At the far end of a linear robot one block holds the screw's free bearing, a rubber-like buffer and the cover. Datum in mm: outer face x 0, centreline y 0, robot's base z 0.
- Frame: two seats at z 26, from y ±30 out to shoulders at y 51.5 and y −51.8, with M5 threads at x 10, y ±46, and 4 mm dowels at x 7, y ±39.5. Between them a channel goes down to z 11.5. Rails begin at x 18.
- Bearing: 26 outside, 8 wide, outer face at x 3, axis z 37. It must slide 0.5 either way as the 15 mm screw grows.
- Buffer on the face at x 15: 28 outside, 17.4 bore, M3 screws at z 18.5 and 55.5. Blow up to 7 kN, estimated.
- Cover: seat z 74, M4 screws at x 7.5, y ±24.5.
- A grease gun must reach through at y −21, z 37.
- 1,500 a year.

Everything has to fit in 15 mm of thickness, and the blow lands on the thinnest place. The bearing seat is 12 mm deep, 3 + 8 + 1 mm for sliding, which leaves a 3 mm wall behind the buffer with a 17 mm hole for the screw.

At 7 kN the buffer presses with 7,000 / 378 = 18.5 MPa. The 4.5 mm ring of wall then bends at about 125 MPa, which 6061-T6 carries. The outline is the same through the whole thickness, so it is milled from flat bar, with holes from three sides.

Two ears, 10 mm thick, stand on the frame's seats. Their M5 screws sit near the buffer's face, against tipping, and the dowels take the push. A keel drops into the channel to z 13.5, because the lower buffer screw needs metal at z 18.5. A post 60 mm wide rises to the cover. Ear seats, dowel holes and bearing bore are cut in one clamping, the bore to H7, so that the bearing slides, and within a 0.03 mm zone from seats and dowel holes. A 10 mm hole lets the grease gun through.

The model, in CadQuery:

```python
"""End block."""

import cadquery as cq


def both_sides(half):
    """A symmetric outline from its right half, listed from the bottom up."""
    return [*half, *mirrored(half)]


def mirrored(corners):
    return [(-y, z, r) for y, z, r in reversed(corners)]


SIDES = (-1, 1)
PITCH = {2.5: 0.45, 3: 0.5, 4: 0.7, 5: 0.8, 6: 1, 12: 1}
TAP_DRILL = {3: 2.5, 4: 3.3, 5: 4.2, 6: 5, 12: 11}
CLEAR = {2.5: 2.7, 3: 3.4, 4: 4.5, 5: 5.5, 6: 6.6}
RUN_OUT = 2  # pitches of core hole under a blind thread
MOUTH, LEAD_IN = 0.3, 0.5  # chamfers on small holes and on seats
DOWEL_SLIP = 4.02
OVERTRAVEL = 5
AXIS_Z = 37
FAR_X = 98  # slider centre at the far end of the stroke
RAIL_Z = 26
COVER_T = 2
COVER_Z = 76
COVER_SEAT_Z = COVER_Z - COVER_T
COVER_SCREW_END, COVER_SCREW_Y = 7.5, 24.5
COVER_SCREWS = [(COVER_SCREW_END, s * COVER_SCREW_Y) for s in SIDES]
NUT_FLANGE_T = 11
NUT_X = -57  # the flange's seat, from the slider's centre
NUT_NIPPLE = (-21, 0)
STOPPER_H = 10
STOPPER_SCREW_R, STOPPER_THREAD = 18.5, 7
SHAFT_WAY_D = 17  # through the wall behind the stopper, which the brief calls the buffer
TAIL_D = 26
TAIL_W = 8
END_BLOCK_T = FAR_X - OVERTRAVEL + NUT_X - NUT_FLANGE_T - STOPPER_H
END_POST_Y, END_KEEL_Y, END_KEEL_Z, END_EAR_Y, END_EAR_T, END_THREAD = 30, 18, 13.5, 51, 10, 9
END_BLOCK_OUTLINE = both_sides([
    (END_KEEL_Y, END_KEEL_Z, 4), (END_KEEL_Y, RAIL_Z, 7), (END_EAR_Y, RAIL_Z, 0.5), (END_EAR_Y, RAIL_Z + END_EAR_T, 0.5),
    (END_POST_Y, RAIL_Z + END_EAR_T, 6.5), (END_POST_Y, COVER_SEAT_Z, 1)])
END_BLOCK_SCREWS = [(10, s * 46) for s in SIDES]  # near the stopper's face, against tipping under the blow
END_BLOCK_DOWELS = [(7, s * 39.5) for s in SIDES]
GREASE_WAY_D = 10  # at the far end the nut's nipple stands before this hole, and a gun reaches it with the end cap off
TAIL_X = 3
TAIL_FLOAT = 1
TAIL_SEAT_L = TAIL_X + TAIL_W + TAIL_FLOAT


def tap_blind(body, face, points, d, depth):
    return (
        body.copyWorkplane(face)
        .pushPoints(points).cskHole(d, d + 2 * MOUTH, 90, depth)
        .pushPoints(points).hole(TAP_DRILL[d], depth + RUN_OUT * PITCH[d])
    )


ON_AXIS = [(0, 0)]
STOPPER_SCREWS = [(0, s * STOPPER_SCREW_R) for s in SIDES]

tail_face = cq.Workplane("ZY", origin=(0, 0, AXIS_Z))
stopper_face = cq.Workplane("YZ", origin=(END_BLOCK_T, 0, AXIS_Z))
ear_top = cq.Workplane("XY", origin=(0, 0, RAIL_Z + END_EAR_T))
cover_seat = cq.Workplane("XY", origin=(0, 0, COVER_SEAT_Z))

block = cq.Workplane("YZ").polyline([(y, z) for y, z, r in END_BLOCK_OUTLINE]).close().extrude(END_BLOCK_T)
for y, z, r in END_BLOCK_OUTLINE:
    block = block.edges(cq.selectors.NearestToPointSelector((END_BLOCK_T / 2, y, z))).fillet(r)

block = (
    block.copyWorkplane(tail_face)
    .pushPoints(ON_AXIS).cskHole(TAIL_D, TAIL_D + 2 * LEAD_IN, 90, TAIL_SEAT_L)
    .copyWorkplane(stopper_face)
    .pushPoints(ON_AXIS).hole(SHAFT_WAY_D)
    .pushPoints([NUT_NIPPLE]).hole(GREASE_WAY_D)
)
block = tap_blind(block, stopper_face, STOPPER_SCREWS, 3, STOPPER_THREAD)
block = (
    block.copyWorkplane(ear_top)
    .pushPoints(END_BLOCK_SCREWS).hole(CLEAR[5])
    .pushPoints(END_BLOCK_DOWELS).cskHole(DOWEL_SLIP, DOWEL_SLIP + 2 * MOUTH, 90)
)
block = tap_blind(block, cover_seat, COVER_SCREWS, 4, END_THREAD)

result = block
```
